- Stands sideways on an earthed steel clamp and carries a 10 kV connection at its head. One serves each phase, in that phase's colour.
- Foot: a flat, upright steel face with an M10 stud, 16 long. Round the stud's root is a welding flange, 11 across and 1 high. The flat reaches 32.5 above the stud's axis and 52.5 below it.
- Head: a 5 mm copper lead, held by an M10 bolt on the same axis. Its bare metal must stay 120 from the steel.
- Strength: the customer's station standard asks for 2 kN across the head.
- Voltage: 28 kV AC for a minute and 75 kV impulse.
- Surroundings: locked indoor room, air up to 40 °C, some dust.
- Quantity: 3 per transformer, 900 a year.

The clearance sets the length: 120 from steel to lead. The 2 kN sets most of the rest. I mould the post in epoxy round a brass M10 insert at each end. The inserts' threads are countersunk at 90° to 13.5 across, which clears the stud's flange and lets the foot seat on its rim.

Pushed sideways, the post tips about the rim of its foot. With a foot of 48 across, the pressure centres about 22 from the axis, so the insert is pulled with 2,000 x 120 / 22 = 11 kN. A knurl alone is a poor hold for that. Each insert is therefore 40 long, with a 22 head behind a 16 neck, and its shoulder presses the resin with 11,000 / 179 = 61 MPa.

Between the sheds the body is 36 across. The first hollow, 16 above the foot, is the weak section: 2,000 x 104 / 3,940 mm³ = 53 MPa in the resin round the insert. A load test has to confirm both figures.

Seven sheds of 48 across lengthen the surface path. The foot fits on the clamp's flat, with 8 to spare above.

The model, in build123d:

```python
"""HV post A, built upright: its foot lies on z = 0, and the stud's axis is the z axis."""

import math
from build123d import *

INSERT_EDGE = 0.5
SHED_FLANK = 20
HV_POST_L = 120
HV_POST_D = 48
HV_POST_ROOT = 36
HV_SHEDS = (7, 22, 11.5, 1.2)
ANCHOR_L, ANCHOR_HEAD, ANCHOR_NECK, ANCHOR_NECK_L, ANCHOR_R = 40, 22, 16, 10, 3
HANGING = (Align.CENTER, Align.CENTER, Align.MAX)


def anchor_body():
    """The HV posts' insert: a knurled head behind a neck; its face lies on z = 0."""
    with BuildPart() as part:
        with Locations((0, 0, -ANCHOR_NECK_L)):
            Cylinder(ANCHOR_HEAD / 2, ANCHOR_L - ANCHOR_NECK_L, align=HANGING)
        fillet(part.edges().sort_by(Axis.Z)[0], ANCHOR_R)
        chamfer(part.edges().sort_by(Axis.Z)[-1], INSERT_EDGE)
        Cylinder(ANCHOR_NECK / 2, ANCHOR_NECK_L, align=HANGING)
        chamfer(part.edges().sort_by(Axis.Z)[-1], INSERT_EDGE)
    return part.part


def post_profile(length, rim, root, sheds, collars):
    """Half the section of a post: sheds with round edges and round hollows, and at each end a neck or a collar."""
    count, first, pitch, edge = sheds
    slope = math.tan(math.radians(SHED_FLANK))
    beyond = 1 / math.sin(math.radians(SHED_FLANK)) - 1  # a sharp corner stands so many radii beyond its rounding
    crest = rim + edge * beyond
    hollow = crest - pitch / 2 / slope
    seat, more = (rim, 1) if collars else (root, 0)
    zigzag = [(hollow if k % 2 else crest, first + k * pitch / 2) for k in range(-more, 2 * count - 1 + more)]
    run_out = abs(zigzag[0][0] - seat) * slope
    with BuildSketch() as profile:
        Polygon((0, 0), (seat, 0), (seat, zigzag[0][1] - run_out), *zigzag, (seat, zigzag[-1][1] + run_out), (seat, length), (0, length), align=None)
        for r, rounding in ((seat, edge), (crest, edge), (hollow, (root - hollow) / beyond)):
            fillet([v for v in profile.vertices() if math.isclose(v.X, r) and 0 < v.Y < length], rounding)
    return profile.sketch


def post(profile, length, insert, mouth):
    """A post insulator that seats on its resin, with an M10 insert flush in each end."""
    with BuildPart() as part:
        revolve(Plane.XZ * profile, axis=Axis.Z)
        with Locations(Rot(180, 0, 0), Pos(0, 0, length)):
            add(insert, mode=Mode.SUBTRACT)
            Cylinder(mouth / 2, INSERT_EDGE, align=HANGING, mode=Mode.SUBTRACT)  # the mould shuts on the insert's chamfer
    return part.part


profile = post_profile(HV_POST_L, HV_POST_D / 2, HV_POST_ROOT / 2, HV_SHEDS, collars=True)

result = post(profile, HV_POST_L, anchor_body(), ANCHOR_NECK)
```
